A robot finger needs a soft skin on its first bone, to hold smooth cups without marking them. Datum: the bone's knuckle pin; z to the tip, x to the palm side.

The bone is 15.8 wide, its flat back at x −10.4 and its palm edges at x 2.7. It is a channel with a moving link inside, open to the palm. One 2.5 × 6 screw each side, head Ø4.75, enters at x −4.2, z 30. Its head must seat 9 mm from the mid-plane, so that the point stays out of the channel.

The joints at z 0 and 52.5 fold 86° and 75° to the palm side, and the skin must not jam them. Neighbouring fingers allow 24 mm of width. It slides on from the tip end before the next bone is fitted. Our filament printers take no soft material. Quantity: 800 a year.

Soft and grippy means TPU, and since it can't be printed here, it is moulded. At 800 a year one simple tool serves: two cores meet at the sleeve's waist and are drawn out of its two mouths.

The sleeve is a full oval, 23 mm wide at the middle. The wall there is 1.7 mm at the palm side and, with the pads, 3.5 mm at the screws, and it is about 1 mm at the mouths, so it gives under a grip. It touches the bone only where it must. A rib 2 mm thick rests on the bone's back, and a pad on each side lies under the screw, all with 0.1 mm of clearance. The rib also takes the gate.

The screw heads sit in recesses, with 1 mm of TPU between head and bone. The heads are 2.1 mm high. In a sleeve 22 mm wide the recesses would be only 2 mm deep, and the steel would stand about 0.1 mm proud and could mark a cup that leans on the finger's side. At 23 mm they are 2.5 mm deep, which sinks the heads by 0.4 mm and keeps within the 24 mm allowed. The screws are tightened only lightly.

Both mouths are slanted. The sleeve runs from z 9 to 51 at the back but only from 13 to 47 at the palm side, which leaves room where the joints fold.

The model, in CadQuery:

```python
"""Finger shell."""

import math
import cadquery as cq

CLEAR_D = 2.9
PROXIMAL_W = 15.8
PROXIMAL_BACK = -10.4
PROXIMAL_SCREW = (-4.2, 30)
SLEEVE_ROWS = [(8, 10.2, -14.2, 6.3), (19, 10.8, -14.9, 7.0), (30, 11.5, -15.2, 7.3), (41, 10.9, -15, 7.3), (52, 10.6, -14.4, 7.0)]  # z, half width, back x, palm x: at z 30 wide enough to sink the screw heads
SLEEVE_BASE, SLEEVE_END = (9, 13.2), (51.3, 46.6)  # z of each slanted mouth at the back and at the palm side
SHELL_FULLNESS, SHELL_WALL, SHELL_FIT = (2.8, 2.5), 1.1, 0.1  # fullness of the back and of the palm side: 2 is an ellipse
SLEEVE_SEAT_Y = 9
SHELL_HEAD_D = 6.4


def oval(z, half, back, palm, n=SHELL_FULLNESS):
    """A full oval across a phalanx at z."""
    turns = [math.radians(22.5 * k + 67.5) for k in range(16)]
    points = []
    for c, s in ((math.cos(t), math.sin(t)) for t in turns):
        r = (abs(c) ** n[c > 0] + abs(s) ** n[c > 0]) ** (-1 / n[c > 0])
        points.append(cq.Vector((back + palm) / 2 + (palm - back) / 2 * r * c, half * r * s, z))
    return cq.Wire.assembleEdges([cq.Edge.makeSpline(points, periodic=True, parameters=list(range(17)))])


def inset(row, wall):
    z, half, back, palm = row
    return z, half - wall, back + wall, palm - wall


def past_mouth(row, mouth, way):
    """All that lies beyond a shell's slanted mouth."""
    (back, palm), (z_back, z_palm) = row[2:], mouth
    plane = cq.Plane(
        origin=((back + palm) / 2, 0, (z_back + z_palm) / 2),
        xDir=(0, 1, 0),
        normal=(way * (z_back - z_palm), 0, way * (palm - back)),
    )
    return cq.Workplane(plane).box(120, 120, 80, centered=(True, True, False))


def screw_seats(at, seat_y):
    """The two counterbored screw holes of a shell, as one cutter."""
    return (
        cq.Workplane("XY", origin=(at[0], 0, at[1]))
        .polyline([
            (0, seat_y - 3),
            (CLEAR_D / 2, seat_y - 3),
            (CLEAR_D / 2, seat_y),
            (SHELL_HEAD_D / 2 - 0.3, seat_y),
            (SHELL_HEAD_D / 2 + 0.2, seat_y + 6),
            (0, seat_y + 6),
        ])
        .close()
        .revolve(360, (0, 0, 0), (0, 1, 0))
        .mirror("XZ", union=True)
    )


def sleeve_skin():
    return cq.Workplane(obj=cq.Solid.makeLoft([oval(*row) for row in SLEEVE_ROWS]))


def sleeve_room():
    """Inside of the proximal shell: it hugs the bone's back and sides at the screws, and opens to both mouths."""
    waist = (PROXIMAL_SCREW[1], 9.3, -13.4, 5.6)
    rows = (inset(SLEEVE_ROWS[0], SHELL_WALL - 0.2), waist, inset(SLEEVE_ROWS[-1], SHELL_WALL))
    room = cq.Workplane(obj=cq.Solid.makeLoft([oval(*row, (2.9, 2.7)) for row in rows], True))
    # rib on the bone's back
    rib = (
        cq.Workplane("XZ")
        .polyline([(-16, 14), (PROXIMAL_BACK - SHELL_FIT, 26), (PROXIMAL_BACK - SHELL_FIT, 36), (-16, 48)])
        .close()
        .extrude(1, both=True)
    )
    # pads under the screws
    pads = (
        cq.Workplane("YZ", origin=(PROXIMAL_SCREW[0], 0, 0))
        .polyline([(10.5, 15), (PROXIMAL_W / 2 + SHELL_FIT, 25), (PROXIMAL_W / 2 + SHELL_FIT, 35), (10.5, 45)])
        .close()
        .extrude(9, both=True)
        .mirror("XZ", union=True)
    )
    return room.cut(rib).cut(pads)


shell = (
    sleeve_skin()
    .cut(past_mouth(SLEEVE_ROWS[0], SLEEVE_BASE, -1))
    .cut(past_mouth(SLEEVE_ROWS[-1], SLEEVE_END, 1))
    .cut(sleeve_room())
    .cut(screw_seats(PROXIMAL_SCREW, SLEEVE_SEAT_Y))
)

result = shell
```
